- Before a drone's arm is folded, this piece keeps the rotor from turning and shows the user where to set the blade: 76° from the arm's outward line, anticlockwise from above, within 9° either way.
- Datum: motor axis, heights from the mounting face.
- It enters either side opening in the motor's base, square to the arm: 16 mm wide, open from 4 mm up. The base's wall ends at radius 24 and height 13; a fixed tower fills radius 9.5.
- The turning ring above has an outer radius of 29 and starts at height 15.
- In flight, three are stored on each of two upright 6 mm posts with 80 mm of free length, closed at both ends. They must not shake off.
- Fitted and removed by hand, outdoors, without marking the motor.
- 720 a year.

Soft closed-cell foam can jam, brake and grip a post without hurting anything, and a laser cuts the whole profile from 20 mm sheet.

The 20 mm thickness is squeezed into the 16 mm opening, which holds the chock. Its nose reaches in to radius 10.5, clear of the tower, and stays 1 mm under the ring. Above that, a face at radius 28 presses 1 mm into the ring's side and brakes it.

The back ends at radius 42. With half the thickness, 10 mm, one of its corners lies at atan(42/10) = 77° from the arm, so the corner itself is the mark for the blade. But the other corner lies at 103°, which is 27° off where 9° is allowed, and on a plain block nothing would tell the two apart. So the laser also engraves a 10 mm arrow, 1 mm deep, in the sheet's upper face (z = 20), above the eye and pointing to the back: the edge it points to is the right one in either opening, at 77° in one and 257° in the other, since the propeller's two blades lie 180° apart.

A 5.4 mm eye grips the 6 mm post, and a slit below it lets the foam open. Three chocks stack to 60 mm.

CAD program (CadQuery, mm):

```python
"""Rotor chock. Lies flat: x is the radius from the motor's axis, y the height over its mounting face, and z = 10 the middle of the opening."""

import cadquery as cq

BASE_FLOOR = 4
TOWER_D = 19
RING_D = 58
RING_Z = 15
CHOCK_T, CHOCK_TIP, CHOCK_FACE, CHOCK_TOP, CHOCK_EYE, CHOCK_BACK = 20, TOWER_D / 2 + 1, RING_D / 2 - 1, 26, (35, 16), 42
CHOCK_NOSE = [(CHOCK_FACE, CHOCK_TOP), (CHOCK_FACE, RING_Z - 1), (CHOCK_TIP, RING_Z - 1), (CHOCK_TIP, BASE_FLOOR)]  # radius and height on the motor

POST_D = 6
BAFFLE_SLIT = 0.4

ARROW, ARROW_DEPTH = [(30, 21.5), (36, 21.5), (36, 20), (40, 22.5), (36, 25), (36, 23.5), (30, 23.5)], 1  # engraved; it points to the edge over which the blade is set


def chock(*back):
    body = (
        cq.Workplane("XY")
        .polyline([*CHOCK_NOSE, *back])
        .close()
        .extrude(CHOCK_T)
        .edges("|Z and >X and >Y")
        .fillet(3)
    )
    eye = cq.Workplane("XY").moveTo(*CHOCK_EYE).circle(POST_D / 2 - 0.3).extrude(CHOCK_T)
    slit = (
        cq.Workplane("XY")
        .moveTo(CHOCK_EYE[0], CHOCK_EYE[1] - CHOCK_TOP / 2)
        .rect(BAFFLE_SLIT, CHOCK_TOP)
        .extrude(CHOCK_T)
    )
    return body.cut(eye).cut(slit)


def make_rotor_chock():
    arrow = cq.Workplane("XY", origin=(0, 0, CHOCK_T)).polyline(ARROW).close().extrude(-ARROW_DEPTH)
    return chock((CHOCK_BACK, BASE_FLOOR), (CHOCK_BACK, CHOCK_TOP)).cut(arrow)


result = make_rotor_chock()
```
